Where the hose joins a robot's welding torch, a live brass plug, 11.96 mm thick, has to be centred and held in a steel barrel that must not carry the 250 A welding current. With the barrel's end face as datum, its bore is 19.04 mm and free for 12.5 mm inward; a union nut reaches 14 mm outward, with a 22.5 mm bore up to its clamping step at 6 mm and 16.1 mm beyond, and the plug has a rubber-covered 34 mm shoulder 15 mm out. The hose drags on this joint whenever the arm moves, and we make 1,000 robots a year.

The nut must pull on something, but neither it nor the barrel may touch the plug. So the part is both collar and insulator, turned from phenolic laminate and glued to the plug along its full 27 mm. That gives about 1,000 mm² of bond against the drag of the hose.

A 19 mm nose enters the barrel by 12 mm and centres the plug, with 3.5 mm of laminate round it. It stops 0.5 mm short of what lies deeper in.

A flange 22.2 mm across and 6 mm thick is clamped between the barrel's end and the nut's step. It takes the nut's pull in compression, which laminate stands best.

Behind it a 16 mm tail, with 2 mm of wall, lines the nut's narrow bore. It runs to the plug's shoulder, 1 mm past the nut, so no bare plug faces the nut.

The part in build123d (millimetres):

```python
"""Hose collar. The barrel's end face lies at z = 16, and z points outward, toward the hose."""

import math
from collections import namedtuple
from build123d import *

WAYS = {"+X": ((1, 0, 0), (0, 1, 0)), "-X": ((-1, 0, 0), (0, 1, 0)), "+Y": ((0, 1, 0), (1, 0, 0)),
        "-Y": ((0, -1, 0), (1, 0, 0)), "+Z": ((0, 0, 1), (1, 0, 0)), "-Z": ((0, 0, -1), (1, 0, 0))}
DRILL_POINT = 140
PRESS = 0.01
SLIP = 0.04
LEAD_IN = 0.5  # chamfer at the mouth of a bore
Turned = namedtuple("Turned", "outer inner edge", defaults=(None, 0.3))  # outlines as (radius, z), and the chamfer of the edges
Pocket = namedtuple("Pocket", "at length width radius height")  # at: the middle of its floor
Bore = namedtuple("Bore", "at steps seats", defaults=((),))  # steps: (d, depth from the mouth); seats: the diameters that fit
Notch = namedtuple("Notch", "at length depth", defaults=(1,))  # a V of 90 degrees along x; at: its middle, on the face


def facing(way, x=0, y=0, z=0):
    """A frame at a point, with its z along the way named."""
    return Location(Plane((x, y, z), x_dir=WAYS[way][1], z_dir=WAYS[way][0]))


def corners_of(length, width):
    return [(x * length / 2, y * width / 2) for x, y in ((-1, -1), (1, -1), (1, 1), (-1, 1))]


def oblong(length, width, radius, x=0, y=0):
    return [(x + u, y + v, radius) for u, v in corners_of(length, width)]


def stepped(z, *runs):
    """An outline from z on: (d, up to z) for a cylinder, (d0, d1, up to z) for a cone."""
    points = []
    for run in runs:
        points += [p for p in ((run[0] / 2, z), (run[-2] / 2, run[-1])) if p not in points[-1:]]
        z = run[-1]
    return points


HERE, MIDDLE = Location(), [(0, 0)]
BARREL_BORE = 19 + SLIP
CONTACT_D = 12
HOSE_COLLAR = Turned(stepped(4, (BARREL_BORE - SLIP, 16), (22.2, 22), (16, 31)), stepped(4, (CONTACT_D, 31)))


def rounded_path(corners):
    """A closed outline as segments: (start, end) for a line, (start, middle, end, centre) for a corner's arc."""
    turns = []
    for before, here, after in zip([corners[-1], *corners], corners, [*corners[1:], corners[0]]):
        p = Vector(*here[:2])
        if len(here) == 2:
            turns.append((p, p, p, None))
            continue
        u, v = (Vector(*before[:2]) - p).normalized(), (Vector(*after[:2]) - p).normalized()
        half, inward = math.acos(u.dot(v)) / 2, (u + v).normalized()
        centre = p + inward * (here[2] / math.sin(half))
        turns.append((p + u * (here[2] / math.tan(half)), centre - inward * here[2], p + v * (here[2] / math.tan(half)), centre))
    path = []
    for turn, following in zip(turns, [*turns[1:], turns[0]]):
        if turn[3] is not None:
            path.append(turn)
        if (following[0] - turn[2]).length > 1e-6:
            path.append((turn[2], following[0]))
    return path


def outline(shape, at=HERE):
    """A sketch of a circle (x, y, d), or of corners (x, y[, radius])."""
    if isinstance(shape, tuple):
        face = Face(Wire.make_circle(shape[2] / 2, Plane(shape[:2], x_dir=(1, 0, 0))))
    else:
        face = Face(Wire([Edge.make_line(*s) if len(s) == 2 else Edge.make_three_point_arc(*s[:3]) for s in rounded_path(shape)]))
    return (face if face.normal_at().Z > 0 else -face).moved(at)


def half_section(piece):
    """The closed half section of a turned piece, with its square outside edges broken."""
    inner = piece.inner or [(0, piece.outer[0][1]), (0, piece.outer[-1][1])]
    ring, points = [Vector(*p) for p in (*piece.outer, *inner[::-1])], []
    for before, p, after in zip([ring[-1], *ring], ring, [*ring[1:], ring[0]]):
        u, v = p - before, after - p
        square = u.normalized().cross(v.normalized()).Z > 0.999
        if piece.edge and p.X > 0 and square and min(u.length, v.length) > 2.2 * piece.edge:
            points += [p - u.normalized() * piece.edge, p + v.normalized() * piece.edge]
        else:
            points.append(p)
    return [(round(p.X, 4), round(p.Y, 4)) for p in points]


def turn(profile, at=HERE, mode=Mode.ADD):
    """Revolves a turned piece's section, or corners (radius, z[, fillet]), about z."""
    corners = half_section(profile) if isinstance(profile, Turned) else profile
    revolve(outline(corners, at * facing("-Y")), Axis(at), mode=mode)


def point_length(d):
    return d / 2 / math.tan(math.radians(DRILL_POINT / 2))


def cutters(cut):
    """What a notch, a pocket, a stepped bore with its lead-ins, or a pattern of holes takes away."""
    if isinstance(cut, dict):
        return [solid for side in cut.values() for feature in side for solid in cutters(feature)]
    if isinstance(cut, Notch):
        rims = [outline(oblong(cut.length + 2 * r, 2 * r + PRESS, r), cut.at * Pos(0, 0, r - cut.depth)).outer_wire() for r in (SLIP, cut.depth + 1)]
        return [Solid.make_loft(rims, ruled=True)]
    if isinstance(cut, Pocket):
        is_round = cut.length == cut.width == 2 * cut.radius
        floor = outline((0, 0, cut.length) if is_round else oblong(cut.length, cut.width, cut.radius))
        return [Solid.extrude(floor, (0, 0, cut.height + 0.5)).moved(cut.at)]
    if isinstance(cut, Bore):
        corners, top, points = [(0, 0)], 0, MIDDLE
        for d, depth in cut.steps:
            corners += [(d / 2 + LEAD_IN, -top), (d / 2, -top - LEAD_IN)] if d in cut.seats else [(d / 2, -top)]
            corners, top = corners + [(d / 2, -depth)], depth
        corners.append((0, -top))
    else:
        runs = [(cut.sink[0], 0)] if cut.sink else []
        runs += [(cut.thread[0], -cut.thread[2])] if cut.thread else []
        top, points = cut.sink[1] + 0.5 if cut.sink else 0, cut.points
        corners = [(0, top), *stepped(top, *runs, (cut.d, -cut.depth)), (0, -cut.depth - point_length(cut.d))]
    tool = Solid.revolve(outline(corners, facing("-Y")), 360, Axis.Z)
    return [tool.moved(cut.at * Pos(x, y)) for x, y in points]


def machine(*cuts):
    if cuts:
        add([solid for cut in cuts for solid in cutters(cut)], mode=Mode.SUBTRACT)


def turned_piece(profile, *cuts):
    with BuildPart() as piece:
        turn(profile)
        machine(*cuts)
    return piece.part


result = turned_piece(HOSE_COLLAR)
```
